A hub joins a mower's plate sprocket to its gearbox shaft, and must come off at the depot. The datum is the sprocket's outboard face.

- Sprocket: 10 mm thick, with a 40.3 mm centre hole and four 9 mm holes on a 70 mm circle. Its M8 × 20 screws enter from inboard.
- Shaft: 25 mm diameter, with its shoulder 24 mm inboard. The full diameter ends 12 mm outboard and an M16 thread follows.
- Key: 8 × 7 × 32 mm with round ends, standing 3 mm out of the shaft.
- A 30 mm washer and a nut clamp the hub against the shoulder.
- Peak torque is 140 N m in both directions, with mud and shocks.

Make 1,200 a year.

The key decides the material. At 140 N m it pushes with 140 / 0.0125 = 11.2 kN on a flat 24 mm long and 3 mm high, which is 156 MPa. With reversing shocks that is too close to mild steel's yield, so I use C45.

The hub is turned, with the sprocket's pilot, the flange face and the bore cut in one chucking so that the sprocket runs true. The 8 mm keyway is then broached right through.

The 40 mm boss centres the sprocket and runs 24 mm inboard to the shaft's shoulder. Outboard it ends at 13 mm, 1 mm past the full shaft diameter, so the washer clamps the hub and not the shaft.

The flange is 88 mm across, which leaves 9 mm outside the screw circle. Its 10 mm thickness takes the whole 10 mm of M8 thread that passes the sprocket. Each screw sees 140 / 0.035 / 4 = 1 kN.

CAD program (CadQuery, mm):

```python
"""Sprocket hub."""

import cadquery as cq

FLANGE_D, FLANGE_T, FLANGE_PCD, BOSS_D = 88, 10, 70, 40
BOSS_IN, BOSS_OUT = 24, 13  # from the flange's inner face
SHAFT_D = 25
KEY_W = 8
KEYWAY_TO = 15.8

bore, boss, rim = SHAFT_D / 2, BOSS_D / 2, FLANGE_D / 2

hub = (
    cq.Workplane("XZ")
    .polyline([
        (bore + 0.5, -BOSS_IN),
        (boss - 1, -BOSS_IN),
        (boss, 1 - BOSS_IN),
        (boss, 0),
        (rim - 0.5, 0),
        (rim, 0.5),
        (rim, FLANGE_T - 1),
        (rim - 1, FLANGE_T),
        (boss, FLANGE_T),
        (boss, BOSS_OUT - 1),
        (boss - 1, BOSS_OUT),
        (bore + 0.5, BOSS_OUT),
        (bore, BOSS_OUT - 0.5),
        (bore, 0.5 - BOSS_IN),
    ])
    .close()
    .revolve(360, (0, 0), (0, 1))
)

keyway = (
    cq.Workplane("XY", origin=(0, 0, -BOSS_IN))
    .rect(KEYWAY_TO, KEY_W, centered=(False, True))
    .extrude(BOSS_IN + BOSS_OUT)
)

flange_screws = (
    cq.Workplane("XY")
    .polarArray(FLANGE_PCD / 2, 0, 360, 4)
    .circle(8 / 2)  # M8
    .extrude(FLANGE_T)
)

result = hub.cut(keyway).cut(flange_screws)
```
